Outer shell of a drone's brushless motor. It spins round the stator, carries the magnets and closes their magnetic circuit. We build 800 motors a year.

- Datum: the top of the fixed base's rim, 88 mm across. The ring must not touch it.
- Magnets: 42 poles in a ring 84.94 mm outside, from 1 to 21 mm up, bonded in.
- Cap: a lip 88 mm across with its underside at 26 mm, and below it a spigot of 84.94 mm, 2.5 mm deep. The cap is bonded on and drives the propeller.
- Up to 5,300 rpm, with 4.4 N m passing from magnets to cap.
- Rain and spray reach the outside and, through the cap's vents, the inside too.

The magnets decide the material: their flux must return through the shell, so it has to be steel. Mild steel S235 does this well and turns easily.

A pole is 6.4 mm wide and sends half its flux to each side. With about 0.7 T in the gap, a wall of 1.5 mm carries 0.7 x 3.2 / 1.5 = 1.5 T, just short of saturation. That wall also makes the outside 88 mm, flush with cap and base.

Strength hardly counts. Spin stresses the ring by under 10 MPa, and the torque shears the bond at the cap by 104 N / 667 mm² = 0.16 MPa.

The ring is 25.4 mm long and runs 0.6 mm clear of the base. Bore and outside are turned in one chucking, so that the wall is even and the rotor starts near balance. Paint keeps rust off the outside and the ends. The bore is masked, since magnets and spigot have only 0.03 mm of play a side there and are bonded to bare steel. The strips left bare, 2.5 mm above the magnets and 0.4 mm below them, are coated with the bonding epoxy.

The part in build123d (millimetres):

```python
"""Rotor ring. z = 0 lies 37 mm below the brief's datum, the top of the base's rim; z points up to the cap."""

from build123d import *

UP = (Align.CENTER, Align.CENTER, Align.MIN)
MOTOR_D = 88
RING_WALL = 1.5
RING_Z = 37.6
CAP_TOP = 64
CAP_LIP = 1


def facing(at, toward):
    return Location(Plane(at, z_dir=toward))


def drill(holes):
    for h in holes:
        with Locations(facing(h["at"], h["along"])):
            Cylinder(h.get("ream", h["d"]) / 2, h["depth"], align=UP, mode=Mode.SUBTRACT)
            if "tap" in h:
                Cylinder(h["tap"] / 2, h["tap_depth"], align=UP, mode=Mode.SUBTRACT)


def half_section(corners):
    """The half section of a turned piece. A corner is (radius, z), (radius, z, chamfer) or (radius, z, 0, round)."""
    with BuildSketch(mode=Mode.PRIVATE) as section:
        Polygon(*[c[:2] for c in corners], align=None)
        for c in corners:
            if len(c) > 2:
                corner = section.vertices().sort_by_distance(c[:2])[0]
                fillet(corner, c[3]) if len(c) > 3 else chamfer(corner, c[2])
    return Plane.XZ * section.face()


RING_BORE = MOTOR_D - 2 * RING_WALL
ROTOR_RING = [(RING_BORE / 2, RING_Z, 0.3), (MOTOR_D / 2, RING_Z, 0.4), (MOTOR_D / 2, CAP_TOP - CAP_LIP, 0.3), (RING_BORE / 2, CAP_TOP - CAP_LIP, 0.3)]
corners = ROTOR_RING
holes = ()

with BuildPart() as piece:
    revolve(half_section(corners), Axis.Z)
    drill(holes)

result = piece.part
```
